Under a spectrophotometer's sloping console, this part carries a 230 g display and a key board pressed with up to 10 N, indoors at 15 to 35 °C. In mm, with x from the console's middle, y up its 15° slope and z square to its outer face, the cover offers four level seats, facing down, at x ±80 with (y, z) = (18.9, -12.4) and (255.5, -17.2), each bored for a 3.5 mm tapping screw. The display's back lies at z -14.8, with M3 threads at x ±84, y 134 and 226, and a plug at (60, 200); the key board's back lies at z -8.3, with screw holes at x -76, 16 and 76 on y 40 and 110 and at (-32, 74), and a plug at (45, 90); the yearly need is 1,200.

Two units at different depths have to hang from four level seats under a slope. A 1.5 mm galvanised steel sheet, laser cut and bent, does this without tooling of its own.

The plate's face lies at z -14.8, directly against the display's back. The key board sits 6.5 mm higher, on seven 8 mm standoffs pressed into 4.2 mm holes from behind. Both ends are bent by 15°, the lower one up and the upper one down, so the tabs lie level and their screws go straight up into the cover.

For stiffness I take the plate as a simple beam 237 mm long and 190 mm wide, with I = 190 x 1.5³ / 12 = 53 mm⁴. A 10 N press in the middle bends it 10 x 237³ / (48 x 200,000 x 53) = 0.26 mm. Sheet of 1 mm would give about 0.9 mm, which would be felt at the keys.

Two openings of 38 x 18 mm let the plugs in from behind.

The part in FreeCAD (millimetres):

```python
"""Console plate. Its front face is at z = 0 here, which is z -14.8 from the console's outer face; x and y are the console's."""

import FreeCAD as App
import Part
from FreeCAD import Vector

CONSOLE_X = 98
CONSOLE_Z = 173.5
SLOPE = 15
SCREEN_Y = 180
PLATE_Y = (28, 246)
PLATE_Z = -14.8
KEY_POSTS = [(x, y) for x in (-76, 16, 76) for y in (40, 110)] + [(-32, 74)]
DISPLAY_SCREWS = [(x, SCREEN_Y + y) for x in (-84, 84) for y in (-46, 46)]
KEY_PLUG, DISPLAY_PLUG = (45, 90), (60, 200)
SHEET = 1.5
X, Y, Z = Vector(1, 0, 0), Vector(0, 1, 0), Vector(0, 0, 1)


def flange(start, end, out, up, angle, length, t=SHEET, r=SHEET):
    """Sheet that runs on from the edge start-end of a face whose normal is up: bend angle, straight length."""
    axis = out.cross(up)
    centre = start + up * (r if angle > 0 else -t - r)
    low, high = [
        [centre + App.Rotation(axis, a).multVec(start + up * s - centre) for a in (0, angle / 2, angle)]
        for s in (-t, 0)
    ]
    run = App.Rotation(axis, angle).multVec(out) * length
    profile = Part.Wire([
        Part.Arc(*low).toShape(),
        Part.makeLine(low[2], low[2] + run),
        Part.makeLine(low[2] + run, high[2] + run),
        Part.makeLine(high[2] + run, high[2]),
        Part.Arc(*high[::-1]).toShape(),
        Part.makeLine(high[0], low[0]),
    ])
    return Part.Face(profile).extrude(end - start)


CONSOLE = App.Placement(Vector(CONSOLE_X, 0, CONSOLE_Z), App.Rotation(X, SLOPE))
TAB_SCREWS = [
    CONSOLE.multVec(Vector(x, y, PLATE_Z + r)) + Vector(0, run, -r)
    for x in (-80, 80)
    for y, r, run in zip(PLATE_Y, (SHEET, -2 * SHEET), (-9, 9))
]

plate = Part.makeBox(190, PLATE_Y[1] - PLATE_Y[0], SHEET, Vector(-95, PLATE_Y[0], -SHEET))
flanges = [
    flange(Vector(-95, y, 0), Vector(95, y, 0), out, Z, angle, 15)
    for y, out, angle in zip(PLATE_Y, (-Y, Y), (SLOPE, -SLOPE))
]
plate = plate.multiFuse(flanges).removeSplitter()

here = (CONSOLE * App.Placement(Vector(0, 0, PLATE_Z), App.Rotation())).inverse()
down = here.Rotation.multVec(-Z)
cuts = [Part.makeCylinder(4 / 2, 3, here.multVec(p + Z), down) for p in TAB_SCREWS]
cuts += [Part.makeCylinder(4.2 / 2, SHEET, Vector(x, y, -SHEET)) for x, y in KEY_POSTS]
cuts += [Part.makeCylinder(3.4 / 2, SHEET, Vector(x, y, -SHEET)) for x, y in DISPLAY_SCREWS]
for x, y in (KEY_PLUG, DISPLAY_PLUG):
    plug = Part.makeBox(38, 18, SHEET, Vector(x - 38 / 2, y - 18 / 2, -SHEET))
    corners = [e for e in plug.Edges if e.BoundBox.ZLength > SHEET / 2]
    cuts.append(plug.makeFillet(3, corners))
plate = plate.cut(cuts).removeSplitter()

result = plate
Part.show(result)
```
